Two M3 bolts come up through the frame of a small aircraft, and each ends 5 mm above the nut that holds it. I want a pillar to screw on to each bolt end, stand on the nut's top face, and carry the upper deck 20.5 mm higher. An M3 screw comes down through the deck and enters it by 6 mm.

The pillar has to be tightened from the side in a narrow bay, before the deck goes on. A circuit board's edge lies 3.5 mm from the bolt's axis, so nothing may reach that far as the pillar turns.

In a crash it may see 150 N along its length. Keep it light. We build 1,500 aircraft a year, so 3,000 pillars.

Because the pillar is tightened on a bolt end from the side, it needs flats. I make it from hexagonal 6061-T6 bar, 5 mm across the flats, so a small spanner turns it. The corners reach 2.9 mm from the axis and clear the board's edge by 0.6 mm.

It is 20.5 mm long, with an M3 thread 8 mm deep at each end. That takes the 5 mm bolt end and the 6 mm screw with depth to spare, so both faces seat. The tapping hole runs through.

The lathe only bores, threads, chamfers and parts off, since the bar brings the flats. The chamfers cut the hexagon's corners back to a round end face, which sits evenly on the nut. Tumbling removes the burrs, and black anodising finishes it.

The part in OpenSCAD (millimetres):

```openscad
// Short standoff.

$fn = 96;

BOTTOM_T = 2.5;
ARM_T = 5;
CLAMP_T = 2;
BOTTOM_Z = 3.5;
ARM_Z = BOTTOM_Z + BOTTOM_T;
CLAMP_Z = ARM_Z + ARM_T;
DECK_Z = CLAMP_Z + CLAMP_T;
BAY_H = 22;
TOP_Z = DECK_Z + BAY_H;
POST_D = 5;
POST_TAP = 8;
POST_FLATS = 5;  // the short standoffs are hexagonal, for a spanner
PRESS_NUT_H = 1.5;
LEAD_IN = 0.3;
STACK_Z = DECK_Z + PRESS_NUT_H;

length = TOP_Z - STACK_Z;

r = POST_FLATS / sqrt(3) + 0.1;
edge = r - POST_D / 2 + LEAD_IN;
eps = 0.01;

module post() {
    difference() {
        intersection() {
            cylinder(h = length, r = POST_FLATS / sqrt(3), $fn = 6);
            rotate_extrude()
                polygon([[0, 0], [r - edge, 0], [r, edge], [r, length - edge], [r - edge, length], [0, length]]);
        }
        translate([0, 0, -eps])
            cylinder(h = length + 2 * eps, r = 2.5 / 2);
        // M3
        for (z = [-eps, length - POST_TAP])
            translate([0, 0, z])
                cylinder(h = POST_TAP + eps, r = 3 / 2);
    }
}

post();
```
